We need a shelf for the drives and controls in the front half of a warehouse shuttle, 100 a year. Datum: vehicle centre, x across, y rearward.

Its top face lies 10 mm above the floor pan, which has 4.5 mm holes at x -264, -110, 130, 264 and y -362, -105. Nothing under the shelf can be reached once it is in.

Units weigh 4 kg in all. Each takes two M4 screws from above:
- x -200, -66, 68, 200: y -356, -236
- x -240, 80, 190, 240: y -225, -105
- x 152: y -340, -260
- x -12: y -345, -255
- x -140: y -323, -277
- x -20: y -220, -110

A circuit board takes M3 at x -190, -80 and y -205, -135.

Room: x ±297, y -380 to -88. Dry, indoors.

The shelf has to hold 4 kg of units on eight points and offer threads that need no spanner underneath. A flat, laser-cut sheet of 5052-H32, 1.9 mm thick, does that without a fold.

An M4 thread tapped in 1.9 mm would have under three turns, so the 24 unit holes are 5.4 mm, for pressed-in nuts. Eight 7.1 mm holes take pressed standoffs that reach down to the pan, where screws come up from below. Four 4.2 mm holes take smaller standoffs for the board.

The outline is 548 x 277 mm, which leaves 10 mm from the outer standoffs' centres to the edge. It stays 23 mm clear of the room's sides and 7 mm clear at the rear. Corners have a 6 mm radius.

The model, in CadQuery:

```python
"""Front shelf."""

import cadquery as cq

SKIN = 1.9
CLINCH = {3: (4.2, 6.3, 1.5), 4: (5.4, 7.9, 2)}       # self-clinching nut: shank, body, height
STANDOFF = {3: 4.2, 4: 7.1}                           # self-clinching standoff: barrel
SHELF_X = 274
FRONT_SHELF_Y = (-372, -95)
FRONT_SHELF_POSTS = [(x, y) for x in (-264, -110, 130, 264) for y in (-362, -105)]
FOOT_L = 10
UNITS = {  # width, length, height, sockets, grams, what it is
    "Servo drive": (34, 110, 78, 9, 330, "servo drive 48 V 15 A, 35 A peak, CANopen, with two-channel inputs for torque-off and safe speed limit, and safe brake output"),
    "Slide driver": (26, 70, 50, 7, 120, "brushless motor driver 48 V 8 A, CANopen, with current limit, two-channel torque-off and brake output"),
    "Computer": (105, 110, 48, 11, 750, "fanless industrial computer 24 V 25 W with Wi-Fi, three CAN ports, Ethernet and digital inputs and outputs"),
    "Safety controller": (68, 110, 95, 24, 450, "safety controller 24 V 6 W, PL d, with twenty two-channel inputs, eight two-channel outputs and Ethernet"),
    "Network switch": (28, 80, 85, 4, 220, "Ethernet switch 24 V 3 W"),
    "Gyro": (36, 36, 16, 1, 50, "inertial and tilt sensor 24 V 1 W, CAN"),
    "Converter": (62, 100, 42, 4, 480, "DC-DC converter 48 V to 24 V 240 W, with input fuse and remote switch"),
    "Bus block": (30, 110, 36, 14, 190, "two-pole fuse block 58 V 100 A with ten 15 A outlets, finger-safe"),
    "Contactor": (42, 54, 58, 4, 260, "DC contactor 48 V 100 A with switched precharge, coil 24 V 4 W"),
    "Main fuse": (26, 70, 28, 2, 70, "MIDI fuse 58 V 60 A in a covered holder"),
    "Rescue fuse": (26, 70, 28, 2, 70, "blade fuse 58 V 15 A in a covered holder"),
    "Brake chopper": (60, 110, 34, 1, 420, "brake chopper 56 V with resistor 200 W and thermal cut-out"),
}
FRONT_UNITS = {  # where each stands on its shelf
    "front left head": ("Servo drive", -200, -296), "front right head": ("Servo drive", 200, -296),
    "left wheel": ("Servo drive", -240, -165), "right wheel": ("Servo drive", 240, -165), "fork": ("Servo drive", 190, -165),
    "front slides": ("Slide driver", 152, -300), "computer": ("Computer", 68, -296), "switch": ("Network switch", -12, -300),
    "safety": ("Safety controller", -66, -296), "gyro": ("Gyro", -140, -300), "converter": ("Converter", -20, -165), "bus": ("Bus block", 80, -165),
}
IO_AT = (-135, -170)
IO_HOLES = (110, 70)


def corners(across, along):
    return [(sx * across / 2, sy * along / 2) for sx in (-1, 1) for sy in (-1, 1)]


BOTH = (-1, 1)


def unit_holes(units):
    return [(x, y + s * (UNITS[kind][1] + FOOT_L) / 2) for kind, x, y in units.values() for s in BOTH]


def shelf(outline, posts, units, boards):
    """A plate for drives and controls, on standoffs."""
    return (
        cq.Workplane("XY")
        .polyline(outline).close()
        .extrude(-SKIN)
        .edges("|Z").fillet(6)
        .pushPoints(posts).hole(STANDOFF[4])
        .pushPoints(unit_holes(units)).hole(CLINCH[4][0])
        .pushPoints(boards).hole(STANDOFF[3])
    )


IO_POSTS = [(IO_AT[0] + u, IO_AT[1] + v) for u, v in corners(*IO_HOLES)]

y0, y1 = FRONT_SHELF_Y

result = shelf([(-SHELF_X, y0), (SHELF_X, y0), (SHELF_X, y1), (-SHELF_X, y1)], FRONT_SHELF_POSTS, FRONT_UNITS, IO_POSTS)
```
